A twin-lens rangefinder looks forward out of an aircraft's nose, and needs something to hold it above a flat frame plate. Take the origin on the plate's top face, in the middle, under the plane of the sensor's back; y points aft and z up.

The sensor is 35 mm wide and 17 mm high, weighs 8 g, and has M3 threads in its back at x = ±13, z = 21. The plate offers M3 screws at x = ±12, y = 10. Behind them stand two screw heads, 5.5 mm across, at x = ±22, y = 20. The lenses enter holes in the hull with 0.3 mm to spare all round, so the sensor must be adjustable by about 0.2 mm. A foam seal round the lenses pushes it aft; allow 20 N. The space is dry. Yearly need: 1,000.

Two faces at a right angle, each with two screws, make a bent angle the plain answer. It is laser-cut from 1.5 mm 5052-H32, which takes a bend with an inner radius equal to its thickness.

The upright is 27 mm high and 36 mm wide, which leaves 3.3 mm of metal outside each sensor hole. The seal's 20 N acts 18 mm above the end of the bend: 360 N·mm on a section of 13.5 mm³ is 27 MPa. Upright and foot together give by 0.2 mm at most, which is little for a foam seal, so no gusset is needed.

The foot is 14.5 mm deep. It reaches past its screws and ends about 3 mm before the screw heads behind. All four holes are 3.4 mm for M3, so the lenses can be centred by 0.2 mm before the screws are tightened.

CAD program (CadQuery, mm):

```python
"""Sensor bracket. An angle that carries the rangefinder; its origin is the outer corner."""

import cadquery as cq

M3_CLEAR = 3.4
EYE_Z = 427
PLATE_T = 2
LOWER_Z = 404
BRACKET_SCREWS = [(x, -137) for x in (-12, 12)]
SENSOR_Y, SENSOR_SCREW_X, SHEET_T = -147, 13, 1.5

SENSOR_FOOT, SENSOR_UP, SENSOR_BRACKET_W = 14.5, EYE_Z + 6 - LOWER_Z - PLATE_T, 36

part = (
    cq.Workplane("YZ")
    .polyline([(0, 0), (SENSOR_FOOT, 0), (SENSOR_FOOT, SHEET_T), (SHEET_T, SHEET_T), (SHEET_T, SENSOR_UP), (0, SENSOR_UP)])
    .close()
    .extrude(SENSOR_BRACKET_W / 2, both=True)
    .edges(cq.selectors.NearestToPointSelector((0, SHEET_T, SHEET_T)))
    .fillet(SHEET_T)
    .edges(cq.selectors.NearestToPointSelector((0, 0, 0)))
    .fillet(2 * SHEET_T)
)
part = (
    part.copyWorkplane(cq.Workplane("XY", origin=(0, 0, SHEET_T)))
    .pushPoints([(x, y - SENSOR_Y) for x, y in BRACKET_SCREWS])
    .hole(M3_CLEAR)
)
part = (
    part.copyWorkplane(cq.Workplane("XZ"))
    .pushPoints([(x, EYE_Z - LOWER_Z - PLATE_T) for x in (-SENSOR_SCREW_X, SENSOR_SCREW_X)])
    .hole(M3_CLEAR)
)

result = part
```
